- Right side sheet of a mobile robot's welded frame; 120 a year. Datum: y from mid-length, front negative; z above the floor.
- Floor plate top at z 33; end walls' inner faces at y ±587; 3 mm ribs at y -345, 120 and 345.
- Two 25 mm pivot pins cross it at y -300 and 310, z 88. Each carries up to 2.5 kN, shared with a sheet 92 mm further in, and must run true through both. A 6 mm doubler lies outside round each pin. It is tapped through for the two M5 screws of the pin's keeper, 18 mm from the pin toward mid-length and 12 mm above and below its axis; the wall needs clear holes behind them.
- Two 2 mm shelves join outside, undersides at z 117 and 161.
- A scanner at y -604 looks rearward along the wall between the shelves.
- The drive wheel turns inside, axle at y 0, z 100. Its M8 screws, on a 54 mm circle, are tightened from outside.
- M10 x 1 switches at y ±185, z 57; 6 mm ledges at y ±80, z 33 to 54.

The pins decide this part. If the wall and its doubler took a whole pivot load, the pressure would be 2,500/(25 x 9) = 11 MPa, so 3 mm mild steel does. The two pin holes are laser-cut 2 mm small, then core-drilled and reamed to 25 mm after welding, in line with the inner sheet; welding would pull finished holes out of line.

The sheet reaches from z 33 to 163, up to the top of the upper shelf. Forward of y -495 it is cut down to z 117, which opens the scanner's view along the side. A window 84 mm long, from z 64 to 110, shows the wheel's screws as the wheel is turned. It ends below the lower shelf.

Slots for ribs, shelves and ledges have 0.25 mm of play and place those parts for welding. The switch holes are tapped M10 x 1 in the sheet itself. Four more windows lighten the wall.

The model, in CadQuery:

```python
"""Right wall, drawn flat: x here is the brief's y, and y here is its z. The outer face is at z = 0, the inner at z = 3."""

import cadquery as cq

ENDS = (-1, 1)  # front, rear
CLEAR = {3: 3.4, 4: 4.5, 5: 5.5, 6: 6.6, 8: 9, 10: 11}
HALF_LENGTH = 700
CARRIER_Z = 55
CARRIER_T = 4
SIDE_LEDGE_Y = 80
LEDGE_T = 6
LEDGE_TIP = 8
LEDGE_TOP = CARRIER_Z - 1
DECK_Z = 291
SHELF_T, LOWER_SHELF_Z, UPPER_SHELF_Z = 2, 117, 161
SHELF_TOP = UPPER_SHELF_Z + SHELF_T
SCANNER_CLEAR = (265, 495)  # where the walls end beside a scanner
SHEET = 3
FLOOR_Z = 30
FLOOR_TOP = FLOOR_Z + SHEET
WALL_Y = 587
TAB = 30
TAB_PLAY = 0.25
WALL_TAB_Z = 80
SHELF_TABS = (-380, 380)
RIBS_Y = (-345, 120, 345)
SWITCH_Y, SWITCH_Z = 185, CARRIER_Z + CARRIER_T / 2
HUB_WINDOW = ((-42, 42), (64, 110))  # for the wheel's screws
PIVOT_Y = -300
PIVOT_Z = 88
LEVER_Y = 310
KEEPER = (20, 40, 5)
KEEPER_EDGE = 8
KEEPER_SCREWS = [(KEEPER_EDGE + KEEPER[0] / 2, e * 12) for e in ENDS]
PIVOT_BUSH = (25, 28, 21.5, 35)


def window(us, vs, radius):
    return (
        cq.Workplane("XY")
        .center(sum(us) / 2, sum(vs) / 2)
        .rect(abs(us[1] - us[0]), abs(vs[1] - vs[0]))
        .extrude(SHEET)
        .edges("|Z")
        .fillet(radius)
    )


scanner_end = -1
pivots = list(zip(ENDS, (PIVOT_Y, LEVER_Y)))

result = (
    cq.Workplane("XY")
    .moveTo(0, (FLOOR_TOP + SHELF_TOP) / 2)
    .rect(2 * WALL_Y, SHELF_TOP - FLOOR_TOP)
    .extrude(SHEET)
    .cut(window((scanner_end * SCANNER_CLEAR[1], scanner_end * HALF_LENGTH), (LOWER_SHELF_Z, DECK_Z), 3))
    # pivots and their keepers
    .pushPoints([(pivot, PIVOT_Z) for e, pivot in pivots])
    .circle(PIVOT_BUSH[0] / 2)
    .cutBlind(SHEET)
    .pushPoints([(pivot - e * y, PIVOT_Z + z) for e, pivot in pivots for y, z in KEEPER_SCREWS])
    .circle(CLEAR[5] / 2)
    .cutBlind(SHEET)
    # switches
    .pushPoints([(e * SWITCH_Y, SWITCH_Z) for e in ENDS])
    .circle(10 / 2)
    .cutBlind(SHEET)
    # slots for the tabs of the ribs, ledges and shelves
    .pushPoints([(y, WALL_TAB_Z) for y in RIBS_Y])
    .rect(SHEET + TAB_PLAY, TAB + TAB_PLAY)
    .cutBlind(SHEET)
    .pushPoints([(e * SIDE_LEDGE_Y, (FLOOR_TOP + LEDGE_TOP) / 2) for e in ENDS])
    .rect(LEDGE_T + TAB_PLAY, LEDGE_TIP + TAB_PLAY)
    .cutBlind(SHEET)
    .pushPoints([(y, z + SHELF_T / 2) for y in SHELF_TABS for z in (LOWER_SHELF_Z, UPPER_SHELF_Z)])
    .rect(TAB + TAB_PLAY, SHELF_T + TAB_PLAY)
    .cutBlind(SHEET)
    .cut(window(*HUB_WINDOW, 15))
)

for ys in ((-470, -370), (-165, -105), (210, 265), (370, 470)):  # to lighten the wall
    result = result.cut(window(ys, (58, 94), 15))
```
